Two shells, face to face, form the bottom block of a 5 t hoist and join its idler sheave to the load hook. From the idler's axis on the split plane, the sheave is 90 mm in diameter and 43 mm wide, on an axle with 23 mm ends; a 10 x 30 mm chain, 33 mm wide, passes under it, sweeps to 55.7 mm radius and rises in two falls about 40 mm either side. The hook hangs centrally below by a 38 mm head 11 mm thick, on a 26 mm neck 15 mm long, must swivel, and should bear no more than 85 mm below the axis to save headroom; each shell carries 24.5 kN, or 36.8 kN in the proof test, the block gets knocked about outdoors, and 6,000 shells are needed a year.

One forging serves for both sides, because the shell is symmetrical left to right. It is 42CrMo4, drop forged with draft, then machined and tempered.

The axle's hole runs through 14 mm of steel, so 24.5 kN on 23 x 14 mm is 76 MPa. Elsewhere the drum's face is 10.5 mm thick. Inside, the shell clears the sheave's hub by 1 mm and so shields its bearing.

The hook bears 74 mm below the axis, which is as close as the parts allow: 58 mm of room for the chain, a 4 mm wall and 12 mm for the head. The lip under the head is 13.5 mm thick.

The axle pulls 29.5 mm from the split and the hook about 11 mm, so each shell feels 24.5 kN × 19 mm = 466 N m, which opens the foot. Two M8 screws stand there and share about 3.5 kN. One more closes the top, between the falls, with a scallop in the drum for the spanner.

CAD program (build123d, mm):

```python
"""Block shell."""

import math
from itertools import pairwise
from build123d import *

NECK_Y = 90
HEAD_Y = 105
HOOK_TOP = 116
NECK_D = 26
HEAD_D = 38
DRAFT, END_DRAFT = 7, 4
LUG_Z = 11
SCREW_HOLE = 8.5
DRUM_D, DRUM_Z, AXLE_BOSS, AXLE_END, AXLE_D = 105, 34, 52, 36.5, 23
BLOCK_SCREWS, BLOCK_FOOT, SWIVEL_BOSS = [(-36.5, -70), (36.5, -70), (0, 63)], -88, 52
SPANNER_ROOM = 20  # scallop in the drum, at the top nut
ROOM_Z, AXLE_HOLE = 22.5, AXLE_D + 0.1


def rounded(corners):
    """A face with corners (x, y, radius)."""
    clockwise = sum(a[0] * b[1] - a[1] * b[0] for a, b in pairwise(corners + corners[:1])) < 0
    with BuildSketch() as face:
        Polygon(*[corner[:2] for corner in corners[::-1 if clockwise else 1]], align=None)
        for radius in sorted({corner[2] for corner in corners} - {0}):
            fillet([v for v in face.vertices() if any(r == radius and math.hypot(v.X - x, v.Y - y) < 1e-4 for x, y, r in corners)], radius)
    return face.sketch


def both_sides(corners):
    return corners + [(-x, y, radius) for x, y, radius in reversed(corners) if x]


def turned(outline, bore=0):
    """A round piece about z from its outline (r, z)."""
    with BuildPart() as piece:
        with BuildSketch(Plane.XZ):
            Polygon((bore / 2, outline[0][1]), *outline, (bore / 2, outline[-1][1]), align=None)
        revolve()
    return piece.part


def rod(diameter, z0, z1):
    return turned([(diameter / 2, z0), (diameter / 2, z1)])


def drafted(corners, height, edge):
    """A forged pad on z = 0 with draft and a rounded edge."""
    with BuildPart() as pad:
        with BuildSketch():
            add(rounded(corners))
        extrude(amount=height, taper=DRAFT)
        fillet(pad.edges().group_by(Axis.Z)[-1], edge)
    return pad.part


def half_round(diameter, y0, y1, edge=0):
    """Half a forged cylinder that lies along y, with draft on its ends."""
    r, lean = diameter / 2, (diameter / 2 + 1) * math.tan(math.radians(END_DRAFT))
    with BuildPart() as half:
        with BuildSketch(Plane.YZ):
            Polygon((y0, 0), (y1, 0), (y1 - lean, r + 1), (y0 + lean, r + 1), align=None)
        extrude(amount=r + 1, both=True)
        add(rod(diameter, y0 - 1, y1 + 1), rotation=(-90, 0, 0), mode=Mode.INTERSECT)
        if edge:
            fillet(half.edges().filter_by(GeomType.LINE, reverse=True), edge)
    return half.part


SEAT_NECK, SEAT_HEAD = NECK_D + 2.4, HEAD_D + 2
SEAT_LIP, SEAT_FLOOR = HEAD_Y - NECK_Y - 1, HOOK_TOP - NECK_Y


def swivel_seat():
    """The room for a hook's neck and head, which come in at y = 0."""
    return Rot(-90, 0, 0) * turned([(SEAT_NECK / 2, -2), (SEAT_NECK / 2, SEAT_LIP), (SEAT_HEAD / 2, SEAT_LIP), (SEAT_HEAD / 2, SEAT_FLOOR)])


def shell_room():
    """For the idler with its chain, and where the falls come in"""
    with BuildPart() as room:
        with BuildSketch(Plane.XZ):
            add(rounded([(0, 0, 0), (48.7, 0, 0), (46.5, ROOM_Z + 1, 2), (22, ROOM_Z + 1, 0), (20, ROOM_Z, 0), (0, ROOM_Z, 0)]))
        revolve()
        with BuildSketch(Plane.XZ):
            add(rounded([(40, 0, 0), (58, 0, 0), (57.2, 6.5, 2), (40, 7.5, 0)]))
        revolve(axis=Axis((0, 0, 0), (0, 0, -1)), revolution_arc=180)
        for side in (1, -1):
            add(drafted([(side * x, y, 4) for x, y in ((16, -1), (75, -1), (75, 70), (16, 70))], 19, 2))
    return room.part


def shell_forging():
    with BuildPart() as shell:
        with BuildSketch(Plane.XZ):
            r, boss = DRUM_D / 2, AXLE_BOSS / 2
            add(rounded([(0, 0, 0), (r + 3.5, 0, 0), (r, DRUM_Z, 4), (boss + 1, DRUM_Z, 1.5), (boss - 1, AXLE_END, 1.5), (0, AXLE_END, 0)]))
        revolve()
        add(drafted(both_sides([(64.5, -2, 4), (64.5, -22, 40), (45, -47, 22), (52, -83, 12)]), LUG_Z, 2))
        add(drafted(both_sides([(0, 90, 11), (22, 40, 3)]), LUG_Z, 2))
        add(half_round(SWIVEL_BOSS, BLOCK_FOOT + 0.5, BLOCK_FOOT + 45, 3))
        add(shell_room(), mode=Mode.SUBTRACT)
        with BuildSketch(Pos(*BLOCK_SCREWS[2], LUG_Z)):
            Circle(SPANNER_ROOM / 2)
        extrude(amount=DRUM_Z, taper=-DRAFT, mode=Mode.SUBTRACT)
    return shell.part


with BuildPart() as shell:
    add(shell_forging())
    add(Pos(0, BLOCK_FOOT) * swivel_seat(), mode=Mode.SUBTRACT)
    Hole(AXLE_HOLE / 2)
    with Locations(*BLOCK_SCREWS):
        Hole(SCREW_HOLE / 2)

result = shell.part
```
